To put out the arc when a contactor breaks 63 A at 250 V, 50 Hz, two of these plates stand one behind the other beside each of its four contact gaps: 1.6 million a year. Each slides into a pair of grooves in a plastic chute, 8.4 mm apart at their floors, 0.9 mm high and 6.8 mm deep, narrowing to 8.27 and 0.77 mm at the closed end. The chute's side walls are 7 mm apart between the grooves. The open end faces the contacts and lies 1.3 mm from the edge of their tips. Once the chute is in the housing, two of the housing's ribs, about 6.8 mm apart, stand across the grooves about 0.1 mm in front of this end. The plate must draw the arc in, split it and cool it, and it stands in hot gas.

The plate has to attract the arc, so it is steel: the arc's magnetic field passes more easily through steel than through air and pulls the arc toward it. Mild steel strip is blanked and then zinc plated against rust.

The edge facing the contacts has a V-notch, about 5 mm wide at its mouth and 3.3 mm deep. Steel on both sides and behind draws the arc to the bottom of the V, away from the contact tips. About 3.5 mm of steel remains behind the notch to take up heat.

Two plates turn one arc into three short ones in series. Each has its own voltage drop at its ends, which helps to keep the arc from relighting after the current passes zero.

At 0.8 mm thick and 8.3 wide, the plate enters the grooves freely and wedges in their last part. The grip is only 0.03 mm, which the tolerances of strip and moulding can use up. A plate may then be loose, so the chute's open end must not tip down before the chute is in the housing. From then on the ribs keep the plate from sliding out toward the contacts, and it needs no fastener.

The part in build123d (millimetres):

```python
"""Splitter plate."""

from build123d import *

ADD = Mode.ADD
CUT = Mode.SUBTRACT
WALL = 1.2
CHUTE_Z = (11.8, 19.8)
PLATE_T = 0.8
PLATE_W = 8.3
PLATE_L = CHUTE_Z[1] - CHUTE_Z[0] - WALL


def symmetric(points):
    """Half an outline, completed about its first axis."""
    return points + [(a, -b) for a, b in reversed(points)]


def widths(*rows):
    """A symmetric outline in y and z, from rows of (z, width)."""
    return [(y, z) for z, y in symmetric([(z, width / 2) for z, width in rows])]


PLATE_BLANK = [(0, 3.6), *widths((0, 4.8), (0, PLATE_W), (PLATE_L, PLATE_W))], PLATE_T, 0.4


def facing(x, y=0, z=0):
    """The sketch plane at x[0] that looks toward x[1]."""
    return Plane((x[0], y, z), x_dir=(0, 1, 0), z_dir=(x[1] - x[0], 0, 0))


def peg(x, y, z, d, mode=ADD, draft=0):
    """A peg or hole that narrows from x[0] to x[1]."""
    with BuildSketch(facing(x, y, z)) as sketch:
        Circle(d / 2)
    return extrude(sketch.sketch, abs(x[1] - x[0]), taper=draft, mode=mode)


def blank(outline, t, radius, *holes):
    """A flat stamping with rounded corners; holes are (z, diameter)."""
    with BuildPart() as flat:
        with BuildSketch(Plane.YZ) as sketch:
            Polygon(*outline, align=None)
            fillet(sketch.vertices(), radius)
        extrude(amount=t, dir=(1, 0, 0))
        for z, d in holes:
            peg((0, t), 0, z, d, CUT)
    return flat.part


result = blank(*PLATE_BLANK)
```
